Please design the door that closes the battery bay under a robotic mower. Take the centre of the bay's mouth as the datum, with z up into the bay. The mouth is 44.8 × 98.8 mm with 3 mm corners, in a flat underside. Round it lies a soft sponge gasket, 2 mm thick and 5 mm wide, that wants squeezing by about a third.

The hull has six pilot holes for 3.5 mm screws at (±31.5, ±28) and (0, ±59). The pack weighs 0.7 kg, its underside is at z = 6, and a 4 mm foam pad goes between it and your part and should be lightly squeezed. When the mower is snatched up, the pack presses with about 21 N. Stay within 10 mm below the hull. Expect hosing, wet grass and an owner with a screwdriver. We need 30,000 a year.

The gasket decides this part. It must be squeezed evenly whatever force the owner puts on the screws, so each screw hole has a 7 mm collar standing 1.3 mm above the flange. The collars meet the hull and stop there, and the 2 mm sponge is left at 1.3, a squeeze of 35%. They stand outside the gasket, which stays an unbroken frame.

The flange is 73 × 128 mm and 3.4 thick. Inside it the middle rises 4.7 mm above the flange, into the bay, with 0.4 mm of clearance in the bay's mouth, which centres the hatch before any screw is in. The rise is hollow from below, so the wall stays near 3.4 mm and the hatch is a stiff tray instead of a flat plate. Its top reaches z = 3.4 and squeezes the pad from 4 to 2.6 mm.

It is moulded in ASA, which stands weather unpainted. The rise has 4° of draft, and a plain open-and-shut mould makes it all.

The part in CadQuery (millimetres):

```python
"""Hatch. z points up into the bay, and the centre of the bay's mouth lies at (49, 0, 50)."""

import math
import cadquery as cq

WALL = 3.4
SUMP_Z = 50
BAY = (26.6, 71.4, 49.4)
HATCH = (12.5, 85.5, 64)
HATCH_SCREWS = [(17.5, 28), (49, 59), (80.5, 28)]
GASKET_SET = 1.3
HATCH_COLLAR = 7  # takes the screw's pull, and sets the gasket's squeeze
LONG = (2.7, 7.6, 3.9)


def slope(degrees):
    return math.tan(math.radians(degrees))


def both(places):
    """Each place, and its mirror image on the other side."""
    return [(x, side * y) for x, y in places for side in (-1, 1)]


def outline(size, r, grow=0):
    """A rounded rectangle of size (x0, x1, half length), moved outward by grow."""
    x0, x1, y = size
    return (
        cq.Sketch()
        .rect(x1 - x0 + 2 * grow, 2 * (y + grow))
        .vertices()
        .fillet(max(r + grow, 0.3))
    )


def drafted(size, r, z0, z1, draft=1.0, grow=0):
    """The outline drawn from z0 to z1, narrowing by the draft."""
    end = outline(size, r, grow - abs(z1 - z0) * slope(draft))
    return (
        cq.Workplane("XY", origin=((size[0] + size[1]) / 2, 0, z0))
        .placeSketch(outline(size, r, grow), end.moved(cq.Location(cq.Vector(0, 0, z1 - z0))))
        .loft(ruled=True)
    )


def pegs(places, d, z0, z1, draft=0.6):
    """Round bosses or core pins, d across at z0, narrowing toward z1."""
    return (
        cq.Workplane("XY", origin=(0, 0, z0))
        .pushPoints(places)
        .circle(d / 2)
        .extrude(z1 - z0, taper=draft)
    )


top = SUMP_Z - GASKET_SET
screws = both(HATCH_SCREWS)

result = (
    drafted(HATCH, 6, top, top - WALL, 3)
    .union(drafted(BAY, 4, top, SUMP_Z + WALL, 4, -0.3))
    .union(pegs(screws, HATCH_COLLAR, top, SUMP_Z))
    .cut(drafted(BAY, 4, top - WALL, SUMP_Z, 4, -0.1 - WALL))
    .cut(pegs(screws, LONG[2], SUMP_Z, top - WALL, -0.6))
)
```
